- Floor of a storage module in a bed; two modules stand end to end, the second turned half round. 10,000 a year.
- Datum: centre of the upper face, which lies 23 mm above the floor; x along the bed.
- Room: 1007 mm along x, 900 mm across.
- On it stand uprights 18 mm thick at x = -494.5 and 0, and a partition along y = 0.
- At x = 503.5 an end panel, with cam bolts at y = ±352 and dowels at ±128 and ±384, 7.5 mm below the upper face. Cams are 12 mm deep, centred 34 mm from the end.
- One long edge carries four bought flap hinges, at x = ±84.25 and ±419.25. Each plate has two screws 32 mm apart, 37 mm behind the edge.
- Stored goods: at worst 600 N on one half.
- The uprights also bring down a sitter's 1100 N.
- Hard floor, wiped wet.

Only stored goods bend this board, because the sitter's weight comes down the uprights. Particleboard 15 mm thick is therefore enough: 600 N spread over the 495 mm between upright and end panel sags it 2.3 mm. That thickness also leaves 8 mm for floor glides.

Six glide positions lie straight under the uprights and the partition, at y = 0 and ±392, so their load passes through the board and doesn't bend it.

The second module is turned round, which puts its flaps on the other long edge. Hinge pilots are drilled along both edges, and one panel then serves both modules. The extra holes cost less than a second part.

Blind holes stay shallow: cams leave 3 mm, dowels 4 mm, and hinge and glide pilots 3 mm. Eight screws come up from below into the uprights with sunk heads. The long edges are banded; the core is 1007 x 898 mm.

The model, in CadQuery:

```python
"""Bottom. Bored for hinge plates along both edges, so that one panel serves both modules."""

import cadquery as cq

LENGTH = 2050
BOARD, BAND = 18, 1  # a board is cut smaller by the band on each edge that shows
THIN = 15  # bottoms and partitions
INSIDE_L = LENGTH - 2 * BOARD
MODULE_W, MODULE_L = 900, INSIDE_L / 2
CORE_W = MODULE_W - 2 * BAND
DOWEL_D = 8
EDGE_DEPTH, FACE_DEPTH = 20, 11  # a dowel reaches the floor of its edge hole, and is shut in by the face hole
CAM_D, CAM_DEPTH, CAM_SET, CAM_AXIS = 15, 12, 34, 7.5  # 15 mm cam connector, drilling distance 34
BOLT_HOLE = 8
SCREW_D = 4
CLEAR_D = 4.5
SMALL_PILOT = 2.5
PILOT_IN_BOTTOM = 12
SHELF_CAM_AT, SHELF_DOWEL_AT = (352,), (128, 384)
UPRIGHT_DOWEL_AT, UPRIGHT_SCREW_AT = (64, 416), (112, 368)
PARTITION_DOWEL_AT = (320,)
MODULE_GLIDE_AT = (0, 392)
FLAP_PITCH = MODULE_L / 2
HINGE_PITCH = 335
PLATE_SCREW_PITCH = 32
PLATE_SCREW_SET = 37


def both(*sizes, about=0):
    return sorted({about + side * size for size in sizes for side in (-1, 1)})


def spots(xs, ys):
    return [(x, y) for x in xs for y in ys]


def upright_joints(at):
    """Where side and dividers meet a top or bottom."""
    return spots([(BOARD - MODULE_L) / 2, 0], both(*at))


def module_dowels():
    return upright_joints(UPRIGHT_DOWEL_AT) + spots(both(*PARTITION_DOWEL_AT, about=BOARD / 2), [0])


SHELF_CAMS = spots([MODULE_L / 2 - CAM_SET], both(*SHELF_CAM_AT))
BOTTOM_DOWELS = module_dowels()
BOTTOM_SCREWS = upright_joints(UPRIGHT_SCREW_AT)
MODULE_GLIDES = upright_joints(MODULE_GLIDE_AT)


def shelf(thickness):
    """The blank of a top or bottom, bored to meet the end panel."""
    return (
        cq.Workplane("XY")
        .box(MODULE_L, CORE_W, thickness, centered=(True, True, False))
        .translate((0, 0, -thickness))
        .faces(">Z").workplane(origin=(0, 0, 0))
        .pushPoints(SHELF_CAMS)
        .hole(CAM_D, CAM_DEPTH)
        .faces(">X").workplane(origin=(0, 0, -CAM_AXIS))
        .pushPoints(spots(both(*SHELF_CAM_AT), [0]))
        .hole(BOLT_HOLE, CAM_SET)
        .faces(">X").workplane(origin=(0, 0, -CAM_AXIS))
        .pushPoints(spots(both(*SHELF_DOWEL_AT), [0]))
        .hole(DOWEL_D, EDGE_DEPTH)
    )


plate_x = both(*both(*both(PLATE_SCREW_PITCH / 2, about=HINGE_PITCH / 2), about=FLAP_PITCH / 2))
bottom = (
    shelf(THIN)
    .faces(">Z").workplane(origin=(0, 0, 0))
    .pushPoints(BOTTOM_DOWELS)
    .hole(DOWEL_D, FACE_DEPTH)
    .faces("<Z").workplane(origin=(0, 0, 0))
    .pushPoints(BOTTOM_SCREWS)
    .cskHole(CLEAR_D, 2 * SCREW_D, 90)
    .faces(">Z").workplane(origin=(0, 0, 0))
    .pushPoints(spots(plate_x, both(MODULE_W / 2 - PLATE_SCREW_SET)))
    .hole(SMALL_PILOT, PILOT_IN_BOTTOM)
    .faces("<Z").workplane(origin=(0, 0, 0))
    .pushPoints(MODULE_GLIDES)
    .hole(SMALL_PILOT, PILOT_IN_BOTTOM)
)

result = bottom
```
